- Coloured facing of a control panel that frames a display and five keys.
- Datum: middle of a recess in the plastic console, 97 x 86 with 2 mm corners; x right, y up the panel, mm.
- Display's visible area: 64.5 x 16, centred at (0, 13). A clear film, 84 x 37, already covers it, flush with the recess floor.
- Rubber keys, 13 x 8 with 2 mm corners, stand at y = -31 and x = -37, -18.5, 0, 18.5 and 37. They pass through console openings of 13.6 x 8.6. A pressed key tilts by about 4 degrees on a line 7.5 below its middle: the middle goes in by about 0.6, and at the recess floor the key leans 0.2 up the panel.
- Fingers, cleaning cloths and splashes of water or glycol touch it.
- 1,500 a year.

The job is colour and a wipeable face, with no load, so a thin film is enough. PET resists cleaning and glycol. It is die cut from 0.25 sheet and stuck down.

At 96 x 85 it leaves 0.5 all round in the recess, so it can be laid by hand without riding up the edge. The clear film is flush, so this one bonds flat across the joint and covers the clear film's rim.

The display opening is as wide as the visible area and 2 taller at top and bottom, so a small error in height hides no text. The key openings are 14 x 9. Their edge lies 0.5 from the key and 0.2 back from the console's own edge. A pressed key leans 0.2 toward the upper edge, which leaves 0.3, so it does not lift a film that lies centred. Pushed to one side of the recess, the film would stand 0.3 past the console's edge and could catch a key, so it is laid against 0.5 shims on two adjoining sides. The webs between keys are 4.5 wide, enough to cut and handle.

The part in FreeCAD (millimetres):

```python
"""Overlay."""

import FreeCAD as App
import Part
from FreeCAD import Vector

PANEL_V = 135
PANEL = (97, 86)
FILM = 0.25
LCD_V = 148
LCD_VIEW = (64.5, 16)
KEY_V = 104
KEY = (13, 8)
KEY_PITCH = 18.5
KEYS = 5


def rounded_plate(width, height, radius, x=0, y=0):
    plate = Part.makeBox(width, height, FILM, Vector(x - width / 2, y - height / 2, 0))
    corners = [e for e in plate.Edges if e.BoundBox.ZLength > FILM / 2]
    return plate.makeFillet(radius, corners)


def key_row(play, y):
    return [
        rounded_plate(KEY[0] + play, KEY[1] + play, 2, (i - (KEYS - 1) / 2) * KEY_PITCH, y)
        for i in range(KEYS)
    ]


overlay = rounded_plate(PANEL[0] - 1, PANEL[1] - 1, 2)
window = rounded_plate(LCD_VIEW[0], LCD_VIEW[1] + 4, 1, 0, LCD_V - PANEL_V)
overlay = overlay.cut([window] + key_row(1, KEY_V - PANEL_V))

result = overlay
Part.show(result)
```
